- Closes the rear of a robot joint's motor, and carries the shaft's rear bearing and the brake.
- Datum: the motor casing's end face, z outward.
- Casing: 82 mm outside, bored 69.1 mm, with M3 threads on a 75.5 mm circle at 0°, 120° and 240°. The windings end at z −5.
- Bearing: 37 mm outside, 7 mm wide, from z −0.5 to 6.5. It must be free to slide.
- Behind it: a wave spring, 36.4 mm outside and 30 mm inside, 1.5 mm high as fitted, pushing with about 190 N.
- Brake: 1.25 N m, 64 mm across, three M3 screws on a 56 mm circle at 90°, 210° and 330°, seated at z 10.
- A circuit board stands on three M3 studs on the 75.5 mm circle, at 60°, 180° and 300°.
- The motor's leads, 4 mm together, leave at 30° on a 61 mm circle, where the brake's edge has a 7.5 mm notch for them.
- 180 a year.

Bearing and stator bore have to share one axis, so I turn this from 6061 and let a short pilot do the centring. It is 69.09 mm across and reaches 2 mm into the casing, 3 mm short of the windings.

The bearing seat is 37.01 mm. That 0.01 mm of play lets the outer ring slide under the spring. The seat ends at z 8.5 − 0.5 = 8, where a lip 2 mm thick narrows to 34 mm. The spring bears on it and the shaft passes freely.

The flange is 82 mm across, flush with the casing, and 10 mm thick up to the brake's face. That gives the brake's and studs' M3 threads plenty of length. 1.25 N m on three screws at 28 mm radius is only 15 N each.

Casing screws, studs, brake screws and lead hole each have their own angle, so none run into another. The 6 mm lead hole leaves room for a soft bush round the leads.

CAD program (CadQuery, mm):

```python
"""Large end shield. The rear bearing slides in it, ahead of the wave spring. The casing's end face, the brief's z 0, lies at z = 76 here."""

import cadquery as cq

CLEAR = {2.5: 2.9, 3: 3.4, 4: 4.5, 5: 5.5, 6: 6.6, 8: 9, 10: 11}
LEAD = 0.5
BOND = 0.1
CENTRE = 0.01
SPACER_PHASE = 60
BRAKE_PHASE = 90
MOTOR_LEAD = 30
SPRING_ROOM = 1.5

casing_d, casing_end, casing_pcd = 82, 76, 75.5
stator = (69, 42, 45, 73)
small, shield_end = 3, 86
bearing, bearings_z = ("6805", 25, 28.8, 37, 7), (35, 75.5)
brake_pcd = 56
cable = 4
lead_pcd = stator[0] - cable - 4

seat_d, seat_end, pilot = bearing[3] + CENTRE, bearings_z[1] + bearing[4] + SPRING_ROOM, stator[0] + BOND - CENTRE
front = casing_end - 2

result = (
    cq.Workplane("XZ")
    .polyline([
        (seat_d / 2, front + 0.3),
        (seat_d / 2 + 0.3, front),
        (pilot / 2 - LEAD, front),
        (pilot / 2, front + LEAD),
        (pilot / 2, casing_end),
        (casing_d / 2, casing_end),
        (casing_d / 2, shield_end - 0.3),
        (casing_d / 2 - 0.3, shield_end),
        ((seat_d - 3) / 2, shield_end),
        ((seat_d - 3) / 2, seat_end),
        (seat_d / 2, seat_end),
    ])
    .close()
    .revolve(360, (0, 0, 0), (0, 1, 0))
    .faces(">Z")
    .workplane(origin=(0, 0, shield_end))
    .polarArray(casing_pcd / 2, 0, 360, 3)
    .hole(CLEAR[small])
    .polarArray(casing_pcd / 2, SPACER_PHASE, 360, 3)
    .hole(small)
    .polarArray(brake_pcd / 2, BRAKE_PHASE, 360, 3)
    .hole(small)
    # Where the stator's leads leave through the end shield.
    .polarArray(lead_pcd / 2, MOTOR_LEAD, 360, 1)
    .hole(cable + 2)
)
```
